A torch carriage moves toward the core on two parallel 20 mm rods, and this block holds their ball bushes on a steel shelf 66 mm or more wide and 152 mm long. The rods lie in one vertical plane, 25 and 105 mm above the shelf; each runs in two bushes, 32 mm outside and 42 mm long, with a spacer tube between them, and a cylinder on the carriage comes back to 3 mm behind the shelf's front edge at heights of 45 to 85 mm. The carriage weighs 7 kg with its centre up to 120 mm ahead of the block, weld spatter is near, and the yearly need is 30.

What counts is two parallel bores, with the bushes far apart in each. I mill the block from 6061, 66 x 144 x 130 mm, and bore each 32 mm way right through in one pass, so both bushes of a rod share one line. Aluminium keeps it to about 2.7 kg.

The bushes sit 4 mm inside each end, behind circlips in 33.7 mm grooves. Their middles are then 94 mm apart. The carriage's 69 N, 145 mm ahead of the front bush's middle, loads the rear pair with 106 N and the front pair with 175 N, which is little for bushes of this size.

The front face stays 5 mm behind the shelf's edge, which leaves the returning cylinder 2 mm.

Four M8 threads in the underside take screws through the shelf. They stand 24 mm to each side of the middle, so that 5 mm of metal remains between thread and lower bore.

The part in build123d (millimetres):

```python
"""Weld guide.

The origin is the middle of the core, and +y is the carriage's way toward it. The shelf's top is z = -70, and its front edge y = -236.
"""

from dataclasses import dataclass
from build123d import *

PITCH = {3: 0.5, 4: 0.7, 5: 0.8, 6: 1, 8: 1.25, 10: 1.5, 12: 1.75, 16: 2, 20: 2.5}
WAYS = {"+X": (1, 0, 0), "-X": (-1, 0, 0), "+Y": (0, 1, 0), "-Y": (0, -1, 0), "+Z": (0, 0, 1), "-Z": (0, 0, -1)}
CAP = "ISO4762"
CUT = Mode.SUBTRACT


@dataclass
class Screws:
    """A set of like screws. way: where the shanks point; seat: the level of the heads' bearing face on that axis;
    spots: their places on the other two axes; grip: from the seat to the tapped piece; sunk: depth of the counterbore."""

    d: int
    length: int
    way: str
    seat: float
    spots: list
    grip: float
    sunk: float = 0
    kind: str = CAP


def span(size, middle=0):
    return (middle - size / 2, middle + size / 2)


def mid(pair):
    return (pair[0] + pair[1]) / 2


def extent(pair):
    return pair[1] - pair[0]


def grid(us, vs):
    return [(u, v) for u in us for v in vs]


PL19 = 19.05
BUSH_D = 32
CIRCLIP, BUSH_SUNK = (33.7, 1.2), 4  # DIN 472 32: groove, thickness
WELD_SHELF_Z = (-70 - PL19, -70)
WELD_W = 66
WELD_BLOCK_Y = (-385, -241)
WELD_BLOCK_TOP = 60
WELD_ROD_ZS = (-45, 35)
WELD_BLOCK_SCREWS = Screws(8, 25, "+Z", WELD_SHELF_Z[1] - 10, grid(span(48), (-335, -291)), 10, sunk=PL19 - 10)


def point(axis, level, spot=(0, 0)):
    """The point at level on an axis; spot is (y, z) for X, (x, z) for Y and (x, y) for Z."""
    u, v = spot
    return {"X": (level, u, v), "Y": (u, level, v), "Z": (u, v, level)}[axis]


def facing(way, origin=(0, 0, 0)):
    """A place whose z points that way."""
    return Location(Plane(origin, x_dir=(0, 1, 0) if way[1] == "X" else (1, 0, 0), z_dir=WAYS[way]))


def block(xs, ys, zs, mode=Mode.ADD):
    with Locations((mid(xs), mid(ys), mid(zs))):
        Box(extent(xs), extent(ys), extent(zs), mode=mode)


def rounds(axis, d, levels, spots=((0, 0),), mode=Mode.ADD):
    with Locations(*[facing("+" + axis, point(axis, mid(levels), s)) for s in spots]):
        Cylinder(d / 2, abs(extent(levels)), mode=mode)


def bores(axis, d, levels, spots=((0, 0),)):
    rounds(axis, d, levels, spots, CUT)


def depths(s, start, end):
    sign = 1 if s.way[0] == "+" else -1
    return (s.seat + sign * start, s.seat + sign * end)


def tap(s, through=0):
    """Tapped holes for a set of screws: through a wall of that thickness, or blind with the tap drill's run-out."""
    pitch = PITCH[s.d]
    end = s.grip + through if through else s.length + 2 * pitch
    bores(s.way[1], s.d, depths(s, s.grip, end), s.spots)
    if not through:
        bores(s.way[1], round(s.d - pitch + 0.01, 1), depths(s, end, end + 2 * pitch), s.spots)


with BuildPart() as p:
    block(span(WELD_W), WELD_BLOCK_Y, (WELD_SHELF_Z[1], WELD_BLOCK_TOP))
    bores("Y", BUSH_D, WELD_BLOCK_Y, grid([0], WELD_ROD_ZS))  # bush seat LM20
    for y, inward in zip(WELD_BLOCK_Y, (1, -1)):
        bores("Y", CIRCLIP[0], (y + inward * (BUSH_SUNK - CIRCLIP[1] - 0.1), y + inward * BUSH_SUNK), grid([0], WELD_ROD_ZS))
    tap(WELD_BLOCK_SCREWS)

result = p.part
```
